A prosthetic thumb is swung by hand on an upright 6 mm shaft, which this part holds 9 mm off a chassis plate; 200 a year. With x along the plate from the shaft's axis (negative toward mid-palm) and h up from the lower bush flange, the plate offers M3 threads at (-8.6,3) and (-8.6,9) and takes 2 mm dowels at (-13.5,3) and (-3.5,12.5); two bushes, 8 mm outside with 12 mm flanges, seat 15 mm apart. Above them turns a cam of 8.5 mm radius, pressed with 68 N by an M10 x 19 ball plunger at h 18.5, which comes from the -x side, tilted 8 degrees toward the plate, and stopped by a 3 mm pin 7.9 mm from the axis, 50 degrees from +x away from the plate. The thumb loads the shaft with 40 N, 85 mm above the bushes' middle, and the stop with 1.4 N m. The thumb's flat motor lead, 4 x 0.8 mm, crosses over the M3 screws at h 5.5 on its way to mid-palm.

40 N at 85 mm is 3.4 N m, and the bushes' centres are 13 mm apart, which makes about 260 N on each; with the 40 N itself it is about 280 N on the upper and 240 N on the lower. The plunger's 68 N, 4.5 mm above the upper bush's centre, adds 92 N and 24 N when the thumb is pushed the same way, so the upper takes up to about 370 N and the lower 265 N. A barrel of 10.5 mm radius carries them, milled in 7075 together with everything that must stay true to the shaft.

The stop pin sees 1400 / 7.9 = 177 N. In the plain barrel it would have 1.1 mm of wall outside it, so the barrel swells there to leave 3 mm.

The plunger gets a lobe beside the cam, 10.5 mm deep, which gives its thread nearly a full diameter of hold. The lobe is 12.6 mm high for the M10 thread, and the tilt is drilled in a second set-up. Run 6 mm past the lobe, for a tap with a long lead, the tap drill would cut a groove 4.8 mm wide and 0.75 mm deep across the upper bush's seat, into its bore. So the drill's full diameter and the tap end 12.8 mm from the lobe's outer face. That is 6.5 mm from the shaft's axis, 0.5 mm outside the flange, and the drill's point stays clear of the seat too. A bottoming tap with a lead of two threads, 3 mm, finishes the thread and leaves 9.8 mm of it full, which is enough for the plunger's chamfered nose to reach the cam.

A recess lets the M3 heads down to 5 mm above the plate. The dowels take the sideways load and are pressed in here, so that the mount lifts off the plate with them.

The model, in CadQuery:

```python
"""Thumb mount. A barrel for the swing shaft, which swells round the stop pin, and beside it a lobe for the plunger.

The shaft's axis stands at x = 16, y = 16, the plate's face is y = 7, and h = 0 is z = 14.5.
"""

import math
import cadquery as cq

JOINT_PIN = 3
SMALL_PIN = 2
PRESS = -0.01
DOWEL_SUNK = 3.5
SWING_AXIS = (16, 16)
MOUNT_R, MOUNT_Z, MOUNT_SCREW_X, MOUNT_SCREW_ZS, MOUNT_SCREW_SEAT, MOUNT_DOWELS = 10.5, (14.5, 29.5), 7.4, (17.5, 23.5), 12, [(2.5, 17.5), (12.5, 27)]
SWING_BUSH_D = 8
PLUNGER_D = 10
PLUNGER_ANGLE = 188
PLUNGER_Z = 33
CAM_R = 8.5
STOP_PIN_R, STOP_PIN_ANGLE, STOP_PIN_SUNK, STOP_BOSS_R, LOBE_L, LOBE_HALF, MOUNT_END = 7.9, 50, 5, 4.5, 10.5, 6.3, 0
PALM_PLATE = (4.5, 7)
PITCH = {1.6: 0.35, 2: 0.4, 2.5: 0.45, 3: 0.5, 4: 0.7, 10: 1.5}
CLEAR = {1.6: 1.8, 2: 2.2, 2.5: 2.7, 3: 3.2}
HEAD = {1.6: (3, 1.5), 2: (3.8, 1.5), 2.5: (4.5, 2), 3: (5.5, 2.5)}  # ISO 4762: head, key


def polar(r, angle, about=(0, 0)):
    return about[0] + r * math.cos(math.radians(angle)), about[1] + r * math.sin(math.radians(angle))


def tap_drill(d, depth):
    """Diameter and depth of the hole that is drilled for a thread."""
    return round(d - PITCH[d], 2), depth + 2 * PITCH[d]


STOP_PIN = polar(STOP_PIN_R, STOP_PIN_ANGLE, SWING_AXIS)
PLUNGER_PLANE = cq.Plane(origin=(*SWING_AXIS, PLUNGER_Z), xDir=(*polar(1, PLUNGER_ANGLE), 0), normal=(0, 0, 1))  # the plunger lies along its x
LOBE_FACE, LOBE_Z = CAM_R + 0.3, (PLUNGER_Z - LOBE_HALF, PLUNGER_Z + LOBE_HALF)
PLUNGER_DRILL_END = 6.5  # from the shaft's axis: drill and bottoming tap stop outside the upper bush's flange


def head_recess():
    """Room for the mount screws' heads, and for the thumb's lead."""
    r = HEAD[3][0] / 2 + 0.35
    x0, x1 = MOUNT_END - 2 * r, MOUNT_SCREW_X + r
    z0, z1 = MOUNT_Z[0] - 2 * r, LOBE_Z[0]
    return (
        cq.Workplane("XZ", origin=(0, MOUNT_SCREW_SEAT, 0))
        .moveTo((x0 + x1) / 2, (z0 + z1) / 2)
        .rect(x1 - x0, z1 - z0)
        .extrude(-(SWING_AXIS[1] + MOUNT_R - MOUNT_SCREW_SEAT))
        .edges("|Y")
        .fillet(r)
    )


def plunger_hole():
    mouth = LOBE_FACE + LOBE_L
    depth = mouth - PLUNGER_DRILL_END - 2 * PITCH[PLUNGER_D]
    core, deep = tap_drill(PLUNGER_D, depth)
    tip = deep + core / 2 * math.tan(math.radians(20))
    return (
        cq.Workplane(PLUNGER_PLANE)
        .polyline([
            (mouth, 0),
            (mouth, PLUNGER_D / 2),
            (mouth - depth, PLUNGER_D / 2),
            (mouth - deep, core / 2),  # the tap's lead narrows the thread to the drill's size
            (mouth - tip, 0),
        ])
        .close()
        .revolve(360, (0, 0), (1, 0))
    )


(x, y), back = SWING_AXIS, PALM_PLATE[1]
height = MOUNT_Z[1] - MOUNT_Z[0]

lobe = (
    cq.Workplane(PLUNGER_PLANE)
    .moveTo(LOBE_FACE + LOBE_L / 2, (12 - LOBE_HALF) / 2)
    .rect(LOBE_L, 12 + LOBE_HALF)
    .extrude(LOBE_HALF, both=True)
    .intersect(
        cq.Workplane("XY", origin=(-10, back, LOBE_Z[0]))
        .box(x + 10, 30 - back, 2 * LOBE_HALF, centered=False)
    )
)

# angles about the shaft's axis at which the barrel's flanks touch it
right = math.degrees(math.atan2(back - y, 7) + math.acos(MOUNT_R / math.hypot(7, back - y)))
left = 180 - math.degrees(math.acos(MOUNT_R / (x - MOUNT_END)))
swell = math.degrees(math.acos((MOUNT_R - STOP_BOSS_R) / STOP_PIN_R))
boss0, boss1 = STOP_PIN_ANGLE - swell, STOP_PIN_ANGLE + swell

barrel = (
    cq.Workplane("XY", origin=(0, 0, MOUNT_Z[0]))
    .moveTo(MOUNT_END, back)
    .lineTo(x + 7, back)
    .lineTo(*polar(MOUNT_R, right, SWING_AXIS))
    .threePointArc(polar(MOUNT_R, (right + boss0) / 2, SWING_AXIS), polar(MOUNT_R, boss0, SWING_AXIS))
    .lineTo(*polar(STOP_BOSS_R, boss0, STOP_PIN))
    .threePointArc(polar(STOP_BOSS_R, STOP_PIN_ANGLE, STOP_PIN), polar(STOP_BOSS_R, boss1, STOP_PIN))
    .lineTo(*polar(MOUNT_R, boss1, SWING_AXIS))
    .threePointArc(polar(MOUNT_R, (boss1 + left) / 2, SWING_AXIS), polar(MOUNT_R, left, SWING_AXIS))
    .lineTo(MOUNT_END, y)
    .close()
    .extrude(height)
)

swing_bore = cq.Workplane("XY", origin=(x, y, MOUNT_Z[1])).circle(SWING_BUSH_D / 2).extrude(-height)
stop_pin_seat = cq.Workplane("XY", origin=(*STOP_PIN, MOUNT_Z[1])).circle((JOINT_PIN + PRESS) / 2).extrude(-STOP_PIN_SUNK)
dowel_seats = (
    cq.Workplane("XZ", origin=(0, back, 0))
    .pushPoints(MOUNT_DOWELS)
    .circle((SMALL_PIN + PRESS) / 2)
    .extrude(-DOWEL_SUNK)
)
screw_holes = (
    cq.Workplane("XZ", origin=(0, MOUNT_SCREW_SEAT, 0))
    .pushPoints([(MOUNT_SCREW_X, z) for z in MOUNT_SCREW_ZS])
    .circle(CLEAR[3] / 2)
    .extrude(MOUNT_SCREW_SEAT - back)
)

result = (
    lobe.union(barrel)
    .cut(head_recess())
    .cut(swing_bore)
    .cut(stop_pin_seat)
    .cut(dowel_seats)
    .cut(screw_holes)
    .cut(plunger_hole())
)
```
